- Job: carry the bumper rail of a driverless truck round the front and both flanks of its body, just above the floor.
- Datum: x from the truck's middle, y backward from the body's front, z from the floor.
- Body skirt: outer faces at x ±445 and y 0, corners R200, lower edge at z 60. The bumper must not rub on it.
- Bumper rail, 6 mm steel, z 43 to 83: inner faces at x ±524 and y −74, inner corner radii 274 on the right and 74 on the left, both ends at y 765.
- Four lugs with their tops at z 60, tapped M8 at (±182, −38), (±218, −38), (±483, 322) and (±483, 358).
- A rest under each arm, top at z 60, y 675 to 725.
- Loads: low-speed knocks, and a person's foot on an arm.
- Indoors, dry. 300 a year.

The rail needs a level carrier that follows it all the way round and bolts down onto the lugs. One flat U does that with no bends: 6 mm S355, laser cut, the same thickness as the rail it is welded to.

The outer edge copies the rail's inner face, with its radii of 274 and 74, so the rail lies against it along its whole length. The inner edge keeps 8 mm from the skirt, at x ±453 and y −8 with R208 corners. That leaves arms 71 mm wide and a front 66 mm wide.

Eight 9 mm holes take M8 screws from above, where they can be reached with the bumper in place. The arms run back to y 765, over the rests, so a foot on one presses it onto the rest and doesn't bend it down from the side lugs.

The model, in CadQuery:

```python
"""Bumper shelf."""

import cadquery as cq

WALL = 12
BODY_X = 445
INSIDE_X = BODY_X - WALL
SKIRT_R, SKIRT_Z = 200, (60, 260)
BUMPER_X = 530
BUMPER_Y = (-80, 765)
BUMPER_R = (280, 80)
BUMPER_T = 6
BUMPER_LUG_HOLES = [(x, -50) for x in (-18, 18)]
SIDES = (-1, 1)
CLEAR = {3: 3.4, 4: 4.5, 5: 5.5, 6: 6.6, 8: 9, 10: 11, 12: 13.5, 16: 17.5, 20: 22}


def slab(x, y):
    """A plate of the shelf's thickness, from -x to x and over the span y."""
    return (
        cq.Workplane("XY", origin=(0, y[0], SKIRT_Z[0]))
        .box(2 * x, y[1] - y[0], BUMPER_T, centered=(True, False, False))
    )


front_holes = [(side * 200 + x, WALL + y) for side in SIDES for x, y in BUMPER_LUG_HOLES]
side_holes = [(side * (INSIDE_X - y), 340 + side * x) for side in SIDES for x, y in BUMPER_LUG_HOLES]

opening = slab(BODY_X + 8, (-8, BUMPER_Y[1])).edges("|Z and <Y").fillet(SKIRT_R + 8)

shelf = (
    slab(BUMPER_X - BUMPER_T, (BUMPER_Y[0] + BUMPER_T, BUMPER_Y[1]))
    .edges("|Z and >X and <Y").fillet(BUMPER_R[0] - BUMPER_T)
    .edges("|Z and <X and <Y").fillet(BUMPER_R[1] - BUMPER_T)
    .cut(opening)
    .faces(">Z").workplane(origin=(0, 0, 0))
    .pushPoints(front_holes + side_holes)
    .hole(CLEAR[8])
)

result = shelf
```
